- Ties the ball nut of a grinder's cross feed to the base; the screw turns in the saddle above and moves it.
- Datum: the base's flat deck, 25 mm thick, under the middle of the part. The screw's axis runs front to back, 40 mm up.
- Nut: body 40 mm, flange 62 mm at the front, six M6 screws on a 51 mm circle. Its oil hole faces down at the part's middle.
- Way oil comes up through a 20 mm hole in the deck, by an M8 x 1 fitting.
- The saddle's channel is 136 mm wide, with its roof 81 mm above the deck. At the ends of travel it stops against the part, 25 mm before and behind the middle. Its front end has a slot for the nut's flange, 72 mm wide and up to 78 mm above the deck; its rear end has one for the screw, 40 mm wide and up to 60 mm above the deck. The saddle's underside is 6 mm above the deck.
- Access from above: an opening 124 x 80 mm in the saddle.
- Feed force 4 kN, peak 6 kN, both ways. Position must hold after removal.
- 200 a year.

The bracket must hold the nut in line and not give under a reversing feed force. I mill it from a GJL-300 bar: one block, without a weld that could warp. It is small enough that 200 a year don't call for a pattern.

The post is 70 mm wide. Post and foot are both 50 mm long. At the rear the saddle stops on both. At the front its slot is wider than the post, so it stops on the foot alone, on 27 x 12 mm at each side: at peak force 6000/(2 x 27 x 12) = 9 MPa, which is little for the iron. The 40 mm bore leaves 15 mm of iron at each side. The top is 72 mm high, 9 mm below the channel's roof.

The foot is 126 mm wide and 18 mm thick. Four M10 screws stand 52 mm out, where their heads clear the post's fillet and can still be reached through the opening. At peak force the far pair take about 6000 x 40/(2 x 38) = 3.2 kN each, far below their preload. Two 8 mm dowels keep the alignment.

A drilling from the fitting's thread in the foot leads the oil straight up to the nut's hole, so no pipe is needed inside the channel.

The part in CadQuery (millimetres):

```python
"""Cross nut bracket."""

import math
import cadquery as cq

CLEARANCE = {10: 11}  # ISO 273 medium

SADDLE_Z = 700
OIL_THREAD = (8, 1)
OIL_HOLE = 4
BASE_Z = (40, 722)
FEED_DOWEL = (8, 30)
CROSS_Z = 62
NUT_BRACKET_HALF, NUT_BORE, NUT_HEIGHT = 25, 40, SADDLE_Z + CROSS_Z - BASE_Z[1]
NUT_BRACKET_SCREWS = [(x, y) for x in (-52, 52) for y in (-13, 13)]
NUT_BRACKET_DOWELS = [(-52, 0), (52, 0)]
BALL_NUT_SCREWS = [
    (25.5 * math.cos(math.radians(a)), 25.5 * math.sin(math.radians(a)))
    for a in (0, 45, 135, 180, 225, 315)
]  # ball nut 25

FOOT = 18
TOP = NUT_HEIGHT + 32

# foot and upright
bracket = (
    cq.Workplane("XY")
    .box(126, 2 * NUT_BRACKET_HALF, FOOT, centered=(True, True, False))
    .union(cq.Workplane("XY").box(70, 2 * NUT_BRACKET_HALF, TOP, centered=(True, True, False)))
)
bracket = (
    bracket.edges("|Y")
    .edges(cq.selectors.BoxSelector((-36, -1, FOOT - 1), (36, 1, FOOT + 1)))
    .fillet(8)
)
bracket = bracket.faces(">Z").edges("|Y").fillet(6)

# nut housing 25, and the tapped holes for the ball nut's screws
nut_face = cq.Workplane("XZ", origin=(0, -NUT_BRACKET_HALF, NUT_HEIGHT))
bracket = bracket.copyWorkplane(nut_face).hole(NUT_BORE)
bracket = bracket.copyWorkplane(nut_face).pushPoints(BALL_NUT_SCREWS).hole(6, 13)

# dowel holes and clearance holes in the foot
foot_top = cq.Workplane("XY", origin=(0, 0, FOOT))
bracket = bracket.copyWorkplane(foot_top).pushPoints(NUT_BRACKET_DOWELS).hole(FEED_DOWEL[0], FOOT)
bracket = bracket.copyWorkplane(foot_top).pushPoints(NUT_BRACKET_SCREWS).hole(CLEARANCE[10], FOOT)

# the thread for the way oil fitting, in the underside, and the passage from it up to the bore
oil_port = (
    cq.Workplane("XY")
    .circle(OIL_THREAD[0] / 2)
    .extrude(10)
    .union(cq.Workplane("XY").circle(OIL_HOLE / 2).extrude(NUT_HEIGHT))
)
bracket = bracket.cut(oil_port)

result = bracket
```
